- Shields the three wires of a drone motor where they run along the top of its arm, and lets the user see them.
- Each wire is about 1.8 mm thick.
- It sits on a flat face that is about 7 mm wide at its narrowest.
- Along the arm, measured from the motor's axis, the motor ends at 14 mm and the frame's clamp plate begins at 96 mm.
- No holes may be made in the arm.
- Grass, grit and the odd touch of a loose strap; no lasting load.
- 2,000 a year.

A constant section along a straight arm calls for a profile. At 2,000 pieces of 73 mm, a year's need is 146 m, which I have extruded in clear polycarbonate and saw to length. The wires stay visible, and the plastic is tough enough for knocks.

The section is a closed flat tube, 9.2 × 3.6 outside with a 0.5 wall. Inside it measures about 8.2 × 2.4, so three 1.8 wires lie side by side. Its flat underside gives double-sided tape a full-length seat, and the arm needs no holes. Rounded upper corners shed a strap, and five small ribs run along the roof.

The length leaves about 9 mm of the free 82 for the wires to bend in and out. They have to be threaded through before they are soldered.

CAD program (build123d, mm):

```python
"""Wire cover. x runs along the arm from the cover's middle, which sits 54.5 mm from the motor's axis; z = 0 is the taped underside."""

from build123d import *

CORNER_R = 1.2
COVER_L = 73
COVER_W = 9.2
COVER_H = 3.6
COVER_WALL = 0.5
COVER_RIBS, COVER_RIB_PITCH, COVER_RIB_R = 5, 1.2, 0.3


def outline(corners, radius=CORNER_R):
    """A face through the corners, each rounded by its own radius or the common one."""
    with BuildSketch() as sketch:
        with BuildLine():
            FilletPolyline([c[:2] for c in corners], radius=[c[2] if c[2:] else radius for c in corners], close=True)
        make_face()
    return sketch.sketch


def cover_section():
    """Room for three 20 AWG motor wires, under a fluted roof."""
    w, roof = COVER_W / 2, COVER_H - COVER_RIB_R / 2
    with BuildSketch() as section:
        add(outline([(-w, 0, 1), (w, 0, 1), (w, roof, 1.8), (-w, roof, 1.8)]))
        offset(amount=-COVER_WALL, mode=Mode.SUBTRACT)
        with Locations((0, COVER_H - COVER_RIB_R)), GridLocations(COVER_RIB_PITCH, 0, COVER_RIBS, 1):
            Circle(COVER_RIB_R)
    return section.sketch


with BuildPart() as cover:
    with BuildSketch(Plane.YZ):
        add(cover_section())
    extrude(amount=COVER_L / 2, both=True)

result = cover.part
```
